This piece joins a console's drawer to its right-hand ball slide and carries the drawer's lock. Datum, drawer shut: x forward from the rear panel, y right from the centreline, z up from the rails' underside.

- Slide's moving member: face at y 210, 14 mm high, M3 threads at z 11, x 110, 185, 290, 400, 520, 650; their places scatter slightly.
- Drawer pan: underside z 3.3, M3 threads at y 199, x 312, 484, 676; side at y 205 from x 302.
- Rail ledge below: top z 1.5.
- Lid above: from x 327.5, z 23; as it opens, its rear edge swings back to x 322 and down to z 21.5.
- Lock pivot: 3 mm rivet at x 235, z 25.5, seat at y 212.5; 100 N along x.
- Striker: seats for 3 mm countersunk screws at y 199, x 248 and 258, used on one side only.
- Drawer out: 33 N·m at x 190, shared with the slide member.
- 3,000 yearly.

The pan needs a ledge and the slide a wall, so the basic shape is an angle, 16 mm wide and 17 mm high. It is 1.5 mm galvanised sheet, turret punched, folded and powder coated.

The heavy moment falls behind the pan, where the slide would be alone. The wall therefore runs back as a tail from x 315 to x 100, rising to z 28. It stops 12.5 mm short of the shut lid, and 7 mm short of the lid's rear edge as that swings back. Its section modulus is 1.5 × 23.2² / 6 = 135 mm³, so alone it would see 245 N/mm². Three countersunk screws tie it to the slide member so that both bend together.

Those three heads also locate the runner. The forward three holes are slots, 4.2 x 3.4 mm, for the scatter of the threads.

At the lock pivot the wall rises to z 35.5, and a boss embossed 2.5 mm outward brings the seat to y 212.5. The rivet's set end lies in its hollow.

The part in CadQuery (millimetres):

```python
"""Right runner. Its tail carries the pawl, and doubles the slide's inner member where that leaves the outer one."""

import cadquery as cq

RAIL_T = 1.5
SLIDE_Y = 210
SLIDE_Z = 11
RUNNER_HOLES = (400, 520, 650)
SLIDE_SLOT = (4.2, 3.4)  # length and width; washers under the screw heads cover it
RUNNER_X, RUNNER_W, RUNNER_Z, RUNNER_Y = (242, 682), 16, 1.8, 199
TAIL_X, TAIL_TOP, TAIL_HOLES = (100, 315), 28, (110, 185, 290)
PAWL_X = 235
PAWL_Z = 25.5
PAWL_BOSS = (8, 2.5)
STRIKER_X = 248
STRIKER_PITCH = 10
RIVET_D = 3
PAN_SCREWS = (312, 484, 676)
STRIKER_SEATS = (STRIKER_X, STRIKER_X + STRIKER_PITCH)
SINK_D, SINK_HOLE = 5.4, 3.4  # rim and hole of the countersink for an M3 head


def block(x, y, z):
    """A box between limits on each axis."""
    return cq.Workplane(origin=(x[0], y[0], z[0])).box(x[1] - x[0], y[1] - y[0], z[1] - z[0], centered=False)


def fold(corner, legs, span, t):
    """A right-angle bend of inside radius t along x: its outside corner and signed legs in YZ, between two limits of x."""
    (u, v), (a, b) = corner, legs
    inside = (u + t * a / abs(a), v + t * b / abs(b))
    middle = sum(span) / 2
    return (
        cq.Workplane("YZ", origin=(span[0], 0, 0))
        .polyline([(u + a, v), corner, (u, v + b), (inside[0], v + b), inside, (u + a, inside[1])])
        .close()
        .extrude(span[1] - span[0])
        .edges(cq.selectors.NearestToPointSelector((middle, *corner)))
        .fillet(2 * t)
        .edges(cq.selectors.NearestToPointSelector((middle, *inside)))
        .fillet(t)
    )


def dimple(body, place, d, h, t):
    """An emboss towards +y with a flat top of diameter d; its place lies on the sheet's hollow side."""
    x, y, z = place
    boss = cq.Solid.makeCone(d / 2 + h, d / 2, h, cq.Vector(x, y + t, z), cq.Vector(0, 1, 0))
    hollow = cq.Solid.makeCone(d / 2 + h, d / 2, h, cq.Vector(x, y, z), cq.Vector(0, 1, 0))
    return body.union(cq.Workplane(obj=boss)).cut(cq.Workplane(obj=hollow))


t, web = RAIL_T, (SLIDE_Y - RAIL_T, SLIDE_Y)
flange_face = cq.Workplane("YX", origin=(0, RUNNER_Y, RUNNER_Z))  # underside, local y along the runner
web_face = cq.Workplane("XZ", origin=(0, SLIDE_Y - RAIL_T, SLIDE_Z))
pawl_face = cq.Workplane("XZ", origin=(PAWL_X, SLIDE_Y - RAIL_T, PAWL_Z))

runner = (
    fold((SLIDE_Y, RUNNER_Z), (-RUNNER_W, 17), RUNNER_X, t)
    .union(block(TAIL_X, web, (RUNNER_Z + 2 * t, TAIL_TOP)))
    .union(block((PAWL_X - 12, PAWL_X + 12), web, (TAIL_TOP, PAWL_Z + 10)))
)
runner = dimple(runner, (PAWL_X, SLIDE_Y - RAIL_T, PAWL_Z), *PAWL_BOSS, t)
runner = (
    runner.copyWorkplane(flange_face)
    .pushPoints([(0, x) for x in PAN_SCREWS + STRIKER_SEATS])
    .cskHole(SINK_HOLE, SINK_D, 90)
    .copyWorkplane(web_face)
    .pushPoints([(x, 0) for x in TAIL_HOLES])
    .cskHole(SINK_HOLE, SINK_D, 90)
    .copyWorkplane(flange_face)
    .pushPoints([(s * 2.5, STRIKER_X + STRIKER_PITCH / 2) for s in (1, -1)])
    .hole(2)
)

# Slots in the web take up the scatter of the slide's tapped holes.
slots = (
    cq.Workplane("XZ", origin=(0, SLIDE_Y, SLIDE_Z))
    .pushPoints([(x, 0) for x in RUNNER_HOLES])
    .slot2D(*SLIDE_SLOT)
    .extrude(RAIL_T, both=True)
)
runner = runner.cut(slots).copyWorkplane(pawl_face).hole(RIVET_D + 0.1)

result = runner
```
